Pupils' fingers must not touch the throwing wheel of a ball launcher. Cover it from below and from the sides so that a 12 mm test finger cannot get in, yet the teacher can see whether it turns. Datum: the wheel's axis at mid-tread; x toward the barrel, y to the rear, z up.

- Wheel: 44 mm across, lowest turning edge at z = −7.5, 12,000 rpm.
- Carrier plate above: underside at z = 28, 3 mm thick, with 3.7 mm holes at (−32, 12) and (−11, −31) for 2.9 x 9.5 tapping screws.
- Barrel: along y at x = 41.5, z = 0; 52 outside, 42 bore. Its open mouth, where the ball leaves, is at y = −33. Its side is cut away where x is below 27.5, from y = −18 to 18, and the wheel reaches in there. Nothing may enter the bore.

A thrown-off scrap of rubber or a dropped ball launcher should not shatter it. 2,000 a year, from tools without side cores.

Clear and hard to shatter together mean polycarbonate. The guard is a tub, 60 x 58 mm with 2 mm walls, open at the top against the carrier. Its floor lies 1 mm below the wheel's lowest edge.

Toward the barrel the tub is open, and its end walls stop within a millimetre of the barrel at mid-height. The largest gap left around the tub is above the barrel, under the carrier, and passes about 11 mm.

The cut in the barrel would still let a finger in from below. So the floor runs on as an apron 35 mm wide and turns down at 45° into the cut. It ends 0.4 mm from the cut's edge and stays 1 mm outside the bore.

The guard does not keep fingers out of the barrel's mouth. That must stay open for the ball, and a finger put in there meets the tyre after 25 mm. There the need is missed, and a warning alone does not stop a pupil: while the wheel turns, the teacher must keep pupils away from the mouth. The lead engineer must decide whether the launcher goes to schools on those terms. The other way is to try a barrel 60 mm longer. The tyre would then lie 85 mm in, beyond a test finger 80 mm long, but a small hand might follow the finger, and the ball might rub and lose spin.

A warning label, 30 x 24 mm, goes on the guard's flat front wall, beside the mouth: keep fingers out; only the teacher reaches in, after switching off and seeing through the guard's floor that the stripe stands still. It is polyester with an acrylic adhesive, because the solvents in some printing inks crack polycarbonate.

The wheel is plain and round and looks much the same turning or still. So its designer is asked for a dark stripe on the underside of the hub, 8 mm long and 5 mm wide, running outward from the boss in the middle, which a washer and a screw cover. The guard's floor stays clear below it. The launcher must not go to a school without the stripe. Switching off comes first for a reason: at 200 turns a second, the stripe can look still under lamps that flicker 100 times a second. As the wheel runs down, the stripe is seen to move again.

All of the guard can be seen from above or below, so one straight core forms the opening and the apron's upper face. Two bosses, 6.6 mm across with 2.45 mm holes, take the tapping screws, which bite 6.5 mm deep.

The model, in build123d:

```python
"""Wheel guard, drawn about the wheel's axis. WHEEL_X, WINDOW_X and APRON_X are measured from the barrel's axis."""

import math
from build123d import *

BARREL_D = 52
WHEEL_X = -41.5
WINDOW_X = -14
WINDOW_L = 36
CARRIER_Z = 28
GUARD_W, GUARD_L, GUARD_R, GUARD_LOW, GUARD_WALL = 60, 58, 13, -10.5, 2
APRON_X, APRON_GAP = -22.6, 0.4  # where the guard's floor turns down to close the barrel's window
GUARD_EARS = [(-GUARD_W / 2 - 2, 12), (-11, -GUARD_L / 2 - 2)]
DRAFT, CUT = 1, Mode.SUBTRACT  # upright walls lean so that they leave the mould


def lean(height, draft=DRAFT):
    """How far a drafted wall leans in over that height."""
    return height * math.tan(math.radians(draft))


def prism(sketch, z0, z1, draft=0):
    """A sketch raised or sunk from z0 to z1; draft narrows it toward z1."""
    face, way = sketch.faces()[0], (0, 0, abs(z1 - z0))
    solid = Solid.extrude_taper(face, way, draft) if draft else Solid.extrude(face, way)
    return (solid if z1 > z0 else solid.mirror(Plane.XY)).translate((0, 0, z0))


def block(x0, x1, y0, y1, z0, z1, r=0, draft=0):
    """A pad or pocket with its sizes at z0 and corners of radius r."""
    with BuildSketch() as plan:
        with Locations(((x0 + x1) / 2, (y0 + y1) / 2)):
            RectangleRounded(x1 - x0, y1 - y0, r) if r else Rectangle(x1 - x0, y1 - y0)
    return prism(plan.sketch, z0, z1, draft)


def boss(at, d, z0, z1, draft=0):
    """A round boss or cored hole, d across at z0."""
    seat, h = Plane((*at, z0), z_dir=(0, 0, 1 if z1 > z0 else -1)), abs(z1 - z0)
    return Solid.make_cone(d / 2, d / 2 - lean(h, draft), h, seat) if draft else Solid.make_cylinder(d / 2, h, seat)


def guard_opening():
    """All that is left open toward the barrel."""
    return block(-WHEEL_X - BARREL_D / 2 - 1.2, 60, -50, 50, CARRIER_Z + 1, GUARD_LOW - 1, draft=DRAFT)


def guard_body(inset):
    x, y = GUARD_W / 2 - inset, GUARD_L / 2 - inset
    body = block(-x, x, -y, y, CARRIER_Z, GUARD_LOW + inset, GUARD_R - inset, DRAFT)
    return body.fillet(GUARD_WALL + 0.6 - inset, body.edges().group_by(Axis.Z)[0])


def apron(top=0):
    """The floor runs on into the barrel's window, outside the ball's way, so that no finger reaches the tyre; top raises its upper face."""
    w, knee, tip = GUARD_WALL, APRON_X - WHEEL_X, WINDOW_X - APRON_GAP - WHEEL_X
    high, drop, back = GUARD_LOW + w + top, tip - knee, w * math.tan(math.radians(22.5))
    with BuildSketch() as section:
        Polygon((knee - 7, GUARD_LOW), (knee - back, GUARD_LOW), (tip, GUARD_LOW - drop - back), (tip, high - drop), (knee, high), (knee - 7, high), align=None)
    return Plane.XZ.location * prism(section.sketch, APRON_GAP - WINDOW_L / 2, WINDOW_L / 2 - APRON_GAP)


with BuildPart() as guard:
    add(guard_body(0))  # the warning label, 30 x 24, goes on its flat front wall; the floor stays clear
    add(guard_body(GUARD_WALL), mode=CUT)
    add(guard_opening(), mode=CUT)
    add(apron())
    for at in GUARD_EARS:
        add(boss(at, 6.6, CARRIER_Z, CARRIER_Z - 9, DRAFT))
        add(boss(at, 2.45, CARRIER_Z + 0.1, CARRIER_Z - 7.5, 0.5), mode=CUT)

result = guard.part
```
